A transmitter's channel is chosen by repeated presses on one round button, which sits on a tactile switch behind the front panel. Design the button, taking the top of the switch's stem as datum.

- Stem: 2.4 mm square. The switch moves 0.25 mm at 1.6 N, and returns and stops by itself.
- Panel: rear face 0.4 mm below the datum, outer surface 1.1 mm above it, with a round 8.5 mm hole.
- A light ring with a 10.6 mm bore lies against the panel's rear face and is 1.4 mm thick.
- The next fixed part is 2.7 mm below the datum.
- The button may not come out through the panel, nor may the panel hold the switch down when tolerances add up.
- A hard press reaches 10 N.
- It should be found by touch among flat surroundings.
- 50,000 a year.

The body is 8 mm across, 0.25 mm clear of the hole all round. Its edge is level with the panel, and a shallow dome rises 0.6 mm above it, enough for a fingertip to find but little to catch in a bag.

A 10 mm flange, 0.9 mm thick, keeps it in. Its face lies 0.5 mm behind the panel, which absorbs tolerances before the panel could press on the switch. It runs inside the light ring with 0.3 mm to spare.

Force goes straight down: the stem's top meets the closed end of a square socket, under 1.7 mm of solid plastic, so 10 N is no trouble for ABS. The socket is 0.1 mm loose on each side, and four crush ribs bite by 0.1 mm to hold the button on the stem.

It is injection moulded with a plain two-part tool. One side of the flange is cut flat, so that the gate's stub stays inside the round outline and can't rub on the ring.

CAD program (FreeCAD, mm):

```python
"""Channel button. Its origin lies on the switch's stem."""

import math

import FreeCAD as App
import Part
from FreeCAD import Vector

GAP = 0.1
GATE_ROOM = 0.5
PANEL_BACK = 11.9
BUTTON_PLAY = 0.5
CRUSH, CRUSH_R, CRUSH_L = 0.1, 0.25, 1.4  # ribs that grip the switch's stem
BUTTON_D = 8
BUTTON_FRONT = 14
RING_R0 = 5.3
BOARD_BACK, BOARD_T = 4, 1
BOARD_FRONT = BOARD_BACK + BOARD_T
TACT_H = 7.3
TACT_HEAD = 2.4
BUTTON_FLANGE_Z = PANEL_BACK - BUTTON_PLAY - BOARD_FRONT - TACT_H


def ribbed_socket(across, seat):
    """The hollow for the switch's square stem, which flattens a rib on each wall as it goes in."""
    r = across / 2 - CRUSH + CRUSH_R
    ribs = [
        Part.makeCylinder(CRUSH_R, CRUSH_L, Vector(x, y, seat - CRUSH_L))
        for x, y in ((r, 0), (0, r), (-r, 0), (0, -r))
    ]
    side = across + 2 * GAP
    return Part.makeBox(side, side, 3, Vector(-side / 2, -side / 2, seat - 3)).cut(ribs)


top, flange = BUTTON_FRONT - BOARD_FRONT - TACT_H, BUTTON_FLANGE_Z
rim_r, rim_z = BUTTON_D / 2 - 0.03, top - 0.6
crown_r = (rim_r**2 + 0.6**2) / (2 * 0.6)  # the domed front is level at its centre
half = math.asin(rim_r / crown_r) / 2

outline = Part.makePolygon([
    Vector(0, 0, top),
    Vector(0, 0, flange - 0.9),
    Vector(RING_R0 - 0.3, 0, flange - 0.9),
    Vector(RING_R0 - 0.3, 0, flange),
    Vector(BUTTON_D / 2, 0, flange),
    Vector(rim_r, 0, rim_z),
])
crown = Part.Arc(
    Vector(rim_r, 0, rim_z),
    Vector(crown_r * math.sin(half), 0, top - crown_r * (1 - math.cos(half))),
    Vector(0, 0, top),
).toShape()
profile = Part.Face(Part.Wire(outline.Edges + [crown]))
button = profile.revolve(Vector(0, 0, 0), Vector(0, 0, 1), 360)
rim = [e for e in button.Edges if all(abs(v.Z - rim_z) < 1e-5 for v in e.Vertexes)]
button = button.makeFillet(0.4, rim)

gate_flat = Part.makeBox(5, 20, 20, Vector(RING_R0 - 0.3 - GATE_ROOM, -10, -10))
button = button.cut(gate_flat)  # a flat for the gate
button = button.cut(ribbed_socket(TACT_HEAD, 0))

result = button
Part.show(result)
```
